- Task: press a micro switch's roller lever on a lift, and let the fitter set the trip point.
- It is carried by a 50 mm wide steel plate that moves 3 mm up and down. The plate has two M4 threads, 14 mm either side of its middle; this line is the datum.
- Switch roller: 6 mm in diameter and 5 mm wide, 15 mm to one side of the middle, directly below this part's place.
- With the plate down, the free roller's top is 12 mm below datum. It must be pushed in 4 mm; it trips at 2 mm and bottoms at 6.
- Welding scatter moves the roller by up to 3 mm either way.
- Force: 0.5 N.
- Humid, with vibration.
- Yearly need: 1,500.

The force is next to nothing, so the part can be a flat piece of 2 mm S235, laser cut, tumbled and zinc plated. Zinc is thin enough to leave the slots and the working edge true.

Its lower edge is the cam. It sits 16 mm below the screws in the middle setting, which pushes the roller in by 4 mm. When the carrying plate rises 3 mm, only 1 mm of push is left and the switch changes over.

Two upright slots, 4.5 mm wide and 10.5 mm long, let the edge move 3 mm either way to match the welding scatter. While the two screws are loose, their 0.5 mm of play in the slots lets the plate tilt by up to 11 degrees, so the fitter levels the edge before tightening them; both together then keep it from turning.

The blank is 44 x 26 mm. Its edge reaches 22 mm from the middle, so it covers the roller at 15 mm with some to spare, on whichever side the switch is mounted. The corners are rounded to 2 mm for the fitter's fingers.

The model, in CadQuery:

```python
"""Limit adjuster. Its lower edge presses the micro switch's roller; the slots set it 3 mm either way.

Origin in the middle of the lower edge, 16 mm below the datum in the middle setting; y points up. 712 and 728 are the heights of edge and screws on the lift.
"""

import cadquery as cq

SIDES = (-1, 1)
CLEAR = {3: 3.4, 4: 4.5, 5: 5.5, 6: 6.6, 10: 10.5, 12: 13}
LIMIT_W = 50
ADJUSTER_T, ADJUSTER_Z, ADJUSTER_SCREWS = 2, 712, [(s * 14, 728) for s in SIDES]

result = (
    cq.Workplane("XY")
    .box(LIMIT_W - 6, 26, ADJUSTER_T, centered=(True, False, False))
    .edges("|Z")
    .fillet(2)
    .pushPoints([(x, z - ADJUSTER_Z) for x, z in ADJUSTER_SCREWS])
    .slot2D(CLEAR[4] + 6, CLEAR[4], 90)
    .cutBlind(ADJUSTER_T)
)
```
